A robot vacuum's dust box is sucked empty through a port at its rear. This flap keeps the port shut while the robot cleans, and opens by itself when the station sucks.

Datum: top of the port tunnel's roof, at the middle of a slot through it; z up, rear is outward; mm.
- Slot: 40 wide, 1.2 front to back; the roof is 2.1 thick there. The flap is fitted from above, where there is room 43 wide, 3.5 to the rear and, up to a wall, 0.56 to the front.
- The port's window lies in a wall whose rear face is 0.6 ahead of the slot's middle: 36 wide, z −3.3 to −15.3.
- Tunnel, at the slot: 43.4 wide, floor at z −17.4.
- While cleaning, 4,000 Pa of vacuum acts inside the box. When emptied, the flap must swing about 60° to the rear.
- Dust, hair, some damp. 60,000 a year.

Both pressures act the right way if the flap hangs outside the window. The robot's own vacuum pulls it shut with 36 × 12 mm × 0.004 MPa = 1.7 N, and the station's suction swings it open. No spring or hinge pin is needed, as a soft leaf bends at its root.

The leaf is 40 mm wide, 17.2 long and 1.2 thick. It overlaps the window by 2 mm at each side and 1.9 at the bottom, and clears the tunnel's floor by 0.2 and its sides by 1.7.

It drops through the slot from above and hangs on a head 1.2 mm thick, which overhangs 0.8 mm at each end and 1.6 to the rear. In front it is flush with the neck, 0.75 mm from the slot's middle, so the wall there squeezes it by 0.19 mm, which soft silicone takes up. Just under the head the neck is 1.5 mm thick in the 1.2 mm slot, so it grips and seals there.

Silicone, compression moulded, stays supple and lets dust go.

CAD program (OpenSCAD, mm):

```openscad
// Port flap.

$fn = 96;

PORT_W = 44;

FLAP_T = 1.2;
PORT_FLAP = [PORT_W - 4, 17.2];

eps = 0.01;

// A silicone leaf with a neck that is tight in its slot; z = 0 is under its head.
module flap(width, length) {
    translate([-width / 2, -FLAP_T / 2, -length])
        cube([width, FLAP_T, length + eps]);
    neck_t = FLAP_T + 0.3;
    translate([-width / 2, -neck_t / 2, -1.1])
        cube([width, neck_t, 1.1 + eps]);
}

module port_flap() {
    flap(PORT_FLAP[0], PORT_FLAP[1]);
    translate([-PORT_FLAP[0] / 2 - 0.8, -2.2, 0])
        cube([PORT_FLAP[0] + 2 * 0.8, 2.2 + FLAP_T / 2 + 0.15, 1.2]);
}

port_flap();
```
